The right end of a mulcher's cutting head carries one bearing of a 112 kg rotor at 2,400 rpm and closes the welded shell. From the rotor's axis (x forward, z up, mm), the bearing housing is 150 square with four M14 on 115; the rotor's shaft, 58 mm where it passes the plate, must come in from below with its drum in one piece. With it comes a 15 mm ring for the plate's inner face, tapped for the housing's screws; a filler on the ring, 60 wide and 10 thick, shuts the shaft's way in against flying chips. The shell's 6 mm sheet meets the plate 186 from the axis over the top and rear. A skid's inner face runs through (-336, -11), (-195, -192), (132, -192), (241, -52) and (227, 76), with 25 mm bends. M12 bolts for skid and guards sit at (-247, -52), (-166, -156), (122, -142), (208, -35) and (202, 58), the last also holding the push arm's brace, which pulls with 4.1 kN; one at (-2, 248) holds a push arm and takes 4.5 kN. One per machine, 100 a year.

The rotor is too long to thread in sideways, so the plate has a 61 mm slot from the axis down through its lower edge, and the 58 mm shaft rises into it. The slot splits the lower half into two legs. The bearing housing, bolted across it, ties them together again, with 19 mm of plate between slot and bolt holes.

The lower edge follows the skid, so ground loads pass from skid to plate by contact as well as through the bolts. The upper edge rises to a rounded peak by the push arm's bolt and leaves 12 mm of metal round that hole. In 10 mm plate, 4.5 kN is 37 MPa on the bolt's bearing face and about 19 MPa of tear-out.

It is laser-cut from 10 mm S355, which welds to the shell without preheating. A small tapped M5 hole sits near the rear edge.

The model, in CadQuery:

```python
"""Right side plate, drawn lying down about the rotor's axis: x forward, y up (the brief's z), and the thickness along z, outward."""

import cadquery as cq

SIDE_T = 10
SOLE = [(-336, -11), (-195, -192), (132, -192), (241, -52), (227, 76)]
SOLE_R = 25
SIDE_TOP = [(71, 235, 10), (-22, 278, 20), (-84, 248, 40), (-218, 235, 10), (-272, 141, 30)]
SKID_BOLTS, CHEEK_BOLTS, BRACE_BOLT, ARM_BOLT = [(-247, -52), (-166, -156)], [(122, -142), (208, -35)], (202, 58), (-2, 248)
RIGHT_BLANK = (-273, 104)
FLANGE_BOLTS = 115
SLOT_W = 61
CLEAR = {3: 3.4, 4: 4.5, 5: 5.5, 6: 6.6, 8: 9, 10: 11, 12: 13.5, 14: 15.5, 16: 17, 20: 21}


def outline(points, thickness):
    """A plate inside the points; a third number rounds that corner."""
    plate = cq.Workplane("XY").polyline([point[:2] for point in points]).close().extrude(thickness)
    for x, y, *radius in points:
        if radius:
            corner = cq.selectors.NearestToPointSelector((x, y, thickness / 2))
            plate = plate.edges("|Z").edges(corner).fillet(radius[0])
    return plate


SOLE_EDGE = [SOLE[0], *[(*corner, SOLE_R) for corner in SOLE[1:-1]], SOLE[-1]]
FLANGE_HOLES = [(u * FLANGE_BOLTS / 2, v * FLANGE_BOLTS / 2) for u in (-1, 1) for v in (-1, 1)]


def side_plate():
    return (
        outline(SOLE_EDGE + SIDE_TOP, SIDE_T)
        .faces(">Z")
        .workplane(origin=(0, 0, 0))
        .pushPoints([(0, -150)])
        .slot2D(300 + SLOT_W, SLOT_W, 90)  # the rotor's stub is lifted in here
        .cutBlind(-SIDE_T)
        .pushPoints(FLANGE_HOLES)
        .hole(CLEAR[14])
        .pushPoints(SKID_BOLTS + CHEEK_BOLTS + [BRACE_BOLT, ARM_BOLT])
        .hole(CLEAR[12])
    )


def make_right_side_plate():
    return side_plate().pushPoints([RIGHT_BLANK]).hole(5)


result = make_right_side_plate()
```
